This body is the cylinder, jaw guide and mounting of a three-jaw air gripper; 2,000 are needed a year. Measured from its rear face, a 32 mm piston (fitted seal 33 mm across, only 31 mm across ahead of its guiding land, which goes no farther than 19.1 mm, front hollowed 17.6 mm wide and 4.6 mm deep) works between 7.5 and 24.2 mm, its 9.94 mm rod passes a sealed wall to a cam 21.5 mm across whose back rests at 26.6 mm, and three jaws at 120° slide radially with undersides at 28.25 mm, flanges 13.5 × 6.1 mm and necks 7.98 mm wide. It takes a 34 mm spigot, M4 screws from either end and 3 mm dowels on a 44 mm circle, a 33.94 × 3.4 mm rear cap with circlip, a 26.1 × 1.2 mm front cover, two M5 air fittings and four 4 mm round switches, and bears 0.6 MPa and 98 N a jaw acting 30 mm beyond its front.

Piston and jaws both rub on this part, so I choose 6061-T6, hard anodised. The bar is extruded with the four switch grooves already in it, since they are undercut and run the full length. Each slice is then turned and milled from both ends.

- M4 heads on a 44 mm circle reach 51 mm across, so a 52 mm outside keeps them within the outline, in 7.5 mm recesses open to the side.
- A wall 2.2 mm thick closes the cylinder under the cam. A 17 mm boss on it gives room for the rod's seal groove and 3.2 mm of guide.
- The T-slots are 8.08 mm wide at the neck and 6.2 mm high at the flange, 0.1 mm over the jaws, part of which the coating takes.
- The bore starts with a 33.4 mm mouth and a 25° cone. The 33 mm seal passes the rear air drilling in the mouth untouched, and the cone then squeezes it to size.

CAD program (CadQuery, mm):

```python
"""Body."""

import math
import cadquery as cq

JAWS = 3
FIRST_JAW = 90  # the far jaw, in degrees from +x
JAW_ANGLES = [FIRST_JAW + k * 360 / JAWS for k in range(JAWS)]
BETWEEN = 180 / JAWS  # from a jaw to the middle of the sector beside it
LEAD = 0.3  # lead-in chamfer
THREAD_SINK = 0.15  # a thread's countersink, beyond its major radius
DRILL_POINT = 140
PITCH = {2: 0.4, 4: 0.7, 5: 0.8}  # ISO metric coarse
BODY_D = 52
BODY_H = 38.6
FRONT_CHAMFER_W, FRONT_CHAMFER_H = 1.9, 1.1
NEAR_SIDE = FIRST_JAW + 180  # the mounting recess between the ports
NEAR_ANGLES = [NEAR_SIDE + k * 360 / JAWS for k in range(JAWS)]
MOUNT_CIRCLE = 44
MOUNT_HOLE = 4.5  # ISO 273 clearance for M4
MOUNT_MOUTH = 5
MOUNT_RECESS_W = 7.5  # takes the head of an ISO 4762 M4 screw
MOUNT_SEAT_Z = 29.6
MOUNT_CHAMFER = 0.3  # on the recess's two upright edges
SWITCH_SPREAD = 20  # a groove to each side of the two far recesses
SWITCH_ANGLES = [FIRST_JAW + side * BETWEEN + way * SWITCH_SPREAD for side in (-1, 1) for way in (-1, 1)]
SWITCH_FLOOR_R = 21.1
SWITCH_W, SWITCH_MOUTH = 4.3, 3.1
SWITCH_LIP_R = SWITCH_FLOOR_R + SWITCH_W / 2 * math.sqrt(2)  # here the lips close in at 45 degrees, tangent to the circle that fills the slot
SWITCH_CORNER = 0.3
PORT_SPREAD = 22.5
PORTS = {"open": (NEAR_SIDE + PORT_SPREAD, 6.6), "close": (NEAR_SIDE - PORT_SPREAD, 21)}  # angle, height
PORT_THREAD = 5
PORT_SPOT_D = 9.5
PORT_SPOT_DEPTH = 0.8
PORT_TAPPED, PORT_DRILLED = 4.5, 6
PORT_JET_D = 1.2  # drilling into the chamber
PORT_JET_RISE = 0.9  # ahead of the port's axis: the rear one opens between the cap and the bore's lead-in
REAR_THREAD = 4
REAR_TAPPED, REAR_DRILLED = 6, 9
DOWEL_D = 3  # H9, for ISO 2338 pins
DOWEL_DEPTH = 3
DOWEL_PILOT, DOWEL_DRILLED = 2.8, 3.6  # room under the reamer
DOWEL_SLOT_L = 5
DOWEL_ANGLE = NEAR_SIDE - PORT_SPREAD
BORE = 32
CAP_SEAT_D = 34.04  # 34 H9 once anodised; its mouth is the centring recess
CAP_STEP_Z = 7.1
CLIP_GROOVE_Z = 2
CLIP_GROOVE_D, CLIP_GROOVE_W = 35.7, 1.6  # DIN 472, 34 x 1.5
CLIP_GROOVE_END = CLIP_GROOVE_Z + CLIP_GROOVE_W
BORE_MOUTH_D, BORE_MOUTH_L = 33.4, 1  # the fitted piston seal, 33 across, passes it and the port's drilling untouched
BORE_RAMP_L = 1.5  # then a cone of 25 degrees squeezes it into the bore
BORE_RAMP_Z = CAP_STEP_Z + BORE_MOUTH_L
BORE_FLOOR_Z = 24.4
GALLERY_D = BORE - 0.2  # round the seal boss, beyond the travel of the piston's seal and land
GALLERY_RAMP = 0.3
WALL_T = 2.2
BOSS_D, BOSS_H = 17, 4.8
ROD_BORE = 10  # ahead of the seal it guides the rod over 3.2, where the wedge's side load acts
ROD_GROOVE_D, ROD_GROOVE_W = 13, 2.5
ROD_GROOVE_LAND = 1
BOSS_Z = BORE_FLOOR_Z - BOSS_H
ROD_GROOVE_Z = BOSS_Z + ROD_GROOVE_LAND
POCKET_Z = BORE_FLOOR_Z + WALL_T
POCKET_D = 14
POCKET_ARM_W, POCKET_ARM_R = 7, 13
GUIDE_Z = 28.2
GUIDE_W = 8.08  # guides the neck
GUIDE_FLANGE_W = 13.8
GUIDE_FLANGE_H = 6.2
PLATE_SEAT_D = 26.6
PLATE_T = 1.2
PLATE_Z = BODY_H - PLATE_T
SCREW_CIRCLE = 19.6
SCREW_THREAD = 2
SCREW_TAPPED, SCREW_DRILLED = 3.4, 4


def polar(r, angle, z=0):
    return (r * math.cos(math.radians(angle)), r * math.sin(math.radians(angle)), z)


def turned(tool, angle):
    """The tool, made at +X, turned about Z to its angle."""
    return tool.rotate((0, 0, 0), (0, 0, 1), angle)


def half_section(points):
    """A closed outline of (radius, height) points, to revolve about Z."""
    return cq.Workplane("XZ").polyline(points).close()


def point_length(d):
    return d / 2 / math.tan(math.radians(DRILL_POINT / 2))


def tapped_hole(d, tapped, drilled, flat=False):
    """The room of a countersunk blind thread that runs from the origin toward -Z."""
    core = d - PITCH[d]
    return half_section([(0, 0), (d / 2 + THREAD_SINK, 0), (d / 2, -THREAD_SINK), (d / 2, -tapped), (core / 2, -tapped), (core / 2, -drilled),
                         (0, -drilled - (0 if flat else point_length(core)))]).revolve(360, (0, 0, 0), (0, 1, 0))


def radial_plane(r, angle, z):
    """Looking outward from the axis, with y up."""
    return cq.Plane(origin=polar(r, angle, z), xDir=polar(1, angle + 90), normal=polar(1, angle))


def bar(d=BODY_D):
    """The extruded bar: round, with four undercut switch grooves."""
    flank = [(d, SWITCH_MOUTH / 2), (SWITCH_LIP_R + (SWITCH_W - SWITCH_MOUTH) / 2, SWITCH_MOUTH / 2), (SWITCH_LIP_R, SWITCH_W / 2), (SWITCH_FLOOR_R, SWITCH_W / 2)]
    groove = (
        cq.Workplane("XY")
        .polyline(flank + [(x, -y) for x, y in reversed(flank)])
        .close()
        .extrude(BODY_H)
        .edges("|Z")
        .edges("<X")
        .fillet(SWITCH_CORNER)
    )
    solid = cq.Workplane("XY").circle(d / 2).extrude(BODY_H)
    for angle in SWITCH_ANGLES:
        solid = solid.cut(turned(groove, angle))
    # the grooves' mouths all lie on the +Y side
    return (
        solid.edges("|Z")
        .filter(lambda e: e.Center().y > 1 and math.hypot(e.Center().x, e.Center().y) > d / 2 - 0.01)
        .fillet(SWITCH_CORNER)
    )


def cylinder_outline():
    """Centring recess, circlip groove, cap seat, bore with its lead-in, seal boss and rod hole, from the rear face."""
    seat, bore, rod, boss = CAP_SEAT_D / 2, BORE / 2, ROD_BORE / 2, BOSS_D / 2
    return [(0, 0), (seat + LEAD, 0), (seat, LEAD), (seat, CLIP_GROOVE_Z), (CLIP_GROOVE_D / 2, CLIP_GROOVE_Z), (CLIP_GROOVE_D / 2, CLIP_GROOVE_END),
            (seat + LEAD, CLIP_GROOVE_END), (seat, CLIP_GROOVE_END + LEAD), (seat, CAP_STEP_Z),
            (BORE_MOUTH_D / 2, CAP_STEP_Z), (BORE_MOUTH_D / 2, BORE_RAMP_Z), (bore, BORE_RAMP_Z + BORE_RAMP_L), (bore, BOSS_Z - GALLERY_RAMP), (GALLERY_D / 2, BOSS_Z), (GALLERY_D / 2, BORE_FLOOR_Z),
            (boss, BORE_FLOOR_Z), (boss, BOSS_Z + LEAD), (boss - LEAD, BOSS_Z), (rod + LEAD, BOSS_Z), (rod, BOSS_Z + LEAD),
            (rod, ROD_GROOVE_Z), (ROD_GROOVE_D / 2, ROD_GROOVE_Z), (ROD_GROOVE_D / 2, ROD_GROOVE_Z + ROD_GROOVE_W), (rod, ROD_GROOVE_Z + ROD_GROOVE_W),
            (rod, POCKET_Z - LEAD), (rod + LEAD, POCKET_Z), (0, POCKET_Z)]


def recess_flank():
    """One side of a mounting recess that opens along +X, from outside the body to beside the hole."""
    half, run_out = MOUNT_RECESS_W / 2, 2
    chamfer_r = math.sqrt((BODY_D / 2) ** 2 - half**2) - MOUNT_CHAMFER
    return [(chamfer_r + run_out, half + run_out), (chamfer_r, half), (MOUNT_CIRCLE / 2, half)]


def dowel_mouth(angle):
    """Selects the edges of a dowel hole or slot on the rear face."""
    x, y, _ = polar(MOUNT_CIRCLE / 2, angle)
    return cq.selectors.BoxSelector((x - DOWEL_D, y - DOWEL_D, -1), (x + DOWEL_D, y + DOWEL_D, 1), boundingbox=True)


r = BODY_D / 2
rear_hole = tapped_hole(REAR_THREAD, REAR_TAPPED, REAR_DRILLED).rotate((0, 0, 0), (1, 0, 0), 180)
screw_hole = tapped_hole(SCREW_THREAD, SCREW_TAPPED, SCREW_DRILLED)
port_hole = tapped_hole(PORT_THREAD, PORT_TAPPED, PORT_DRILLED, flat=True)

body = bar()
for outline in (
    [(r - FRONT_CHAMFER_W, BODY_H), (r + FRONT_CHAMFER_W, BODY_H), (r + FRONT_CHAMFER_W, BODY_H - 2 * FRONT_CHAMFER_H)],
    [(r - LEAD, 0), (r + LEAD, 0), (r + LEAD, 2 * LEAD)],
    cylinder_outline(),
):
    body = body.cut(half_section(outline).revolve(360, (0, 0, 0), (0, 1, 0)))

# Seat of the centre plate, and the cam's pocket under it
body = body.cut(cq.Workplane("XY", origin=(0, 0, PLATE_Z)).circle(PLATE_SEAT_D / 2).extrude(PLATE_T))
body = body.cut(cq.Workplane("XY", origin=(0, 0, POCKET_Z)).circle(POCKET_D / 2).extrude(BODY_H))
pocket_arm = cq.Workplane("XY", origin=(POCKET_ARM_R / 2, 0, POCKET_Z)).slot2D(POCKET_ARM_R, POCKET_ARM_W).extrude(BODY_H)
for angle in JAW_ANGLES:
    body = body.cut(turned(pocket_arm, angle))

# T-slots
guide_flank = [
    (GUIDE_W / 2, BODY_H),
    (GUIDE_W / 2, GUIDE_FLANGE_H + LEAD),  # the lips clear the foot of the jaw's neck
    (GUIDE_W / 2 + LEAD, GUIDE_FLANGE_H),
    (GUIDE_FLANGE_W / 2, GUIDE_FLANGE_H),
    (GUIDE_FLANGE_W / 2, 0),
]
guide = (
    cq.Workplane("YZ", origin=(0, 0, GUIDE_Z))
    .polyline(guide_flank + [(-x, y) for x, y in reversed(guide_flank)])
    .close()
    .extrude(BODY_D)
)
for angle in JAW_ANGLES:
    body = body.cut(turned(guide, angle))

# Open recesses and through holes for the mounting screws
recess = (
    cq.Workplane("XY", origin=(0, 0, MOUNT_SEAT_Z))
    .polyline(recess_flank() + [(x, -y) for x, y in reversed(recess_flank())])
    .close()
    .extrude(BODY_H)
    .union(cq.Workplane("XY", origin=(MOUNT_CIRCLE / 2, 0, MOUNT_SEAT_Z)).circle(MOUNT_RECESS_W / 2).extrude(BODY_H))
)
for angle in NEAR_ANGLES:
    body = body.cut(turned(recess, angle))
body = (
    body.copyWorkplane(cq.Workplane("XY", origin=(0, 0, MOUNT_SEAT_Z)))
    .polarArray(MOUNT_CIRCLE / 2, NEAR_SIDE, 360, JAWS)
    .cskHole(MOUNT_HOLE, MOUNT_MOUTH, 90)
)

# Threads of the centre plate and of the rear face
for angle in NEAR_ANGLES:
    body = body.cut(screw_hole.translate(polar(SCREW_CIRCLE / 2, angle, PLATE_Z)))
for angle in JAW_ANGLES:
    body = body.cut(rear_hole.translate(polar(MOUNT_CIRCLE / 2, angle)))

# Dowel hole and slot
at_dowel = cq.Workplane("XY", origin=(MOUNT_CIRCLE / 2, 0, 0))
dowel_hole = at_dowel.circle(DOWEL_D / 2).extrude(DOWEL_DEPTH)
dowel_slot = cq.Workplane("XY", origin=(MOUNT_CIRCLE / 2, 0, 0)).slot2D(DOWEL_SLOT_L, DOWEL_D).extrude(DOWEL_DEPTH)
dowel_pilot = cq.Workplane("XY", origin=(MOUNT_CIRCLE / 2, 0, 0)).circle(DOWEL_PILOT / 2).extrude(DOWEL_DRILLED)
for tool, angle in ((dowel_hole, DOWEL_ANGLE), (dowel_slot, DOWEL_ANGLE + 180)):
    body = body.cut(turned(tool, angle)).edges(dowel_mouth(angle)).chamfer(LEAD)
body = body.cut(turned(dowel_pilot, DOWEL_ANGLE))

# Ports
port_spot = cq.Workplane("XY").circle(PORT_SPOT_D / 2).extrude(2 * PORT_SPOT_DEPTH)
port_jet = cq.Workplane("XY", origin=(0, PORT_JET_RISE, 0)).circle(PORT_JET_D / 2).extrude(-(r - BORE / 2))
for angle, z in PORTS.values():
    place = radial_plane(r - PORT_SPOT_DEPTH, angle, z).location
    for tool in (port_spot, port_hole, port_jet):
        body = body.cut(cq.Workplane(obj=tool.val().moved(place)))

result = body
```
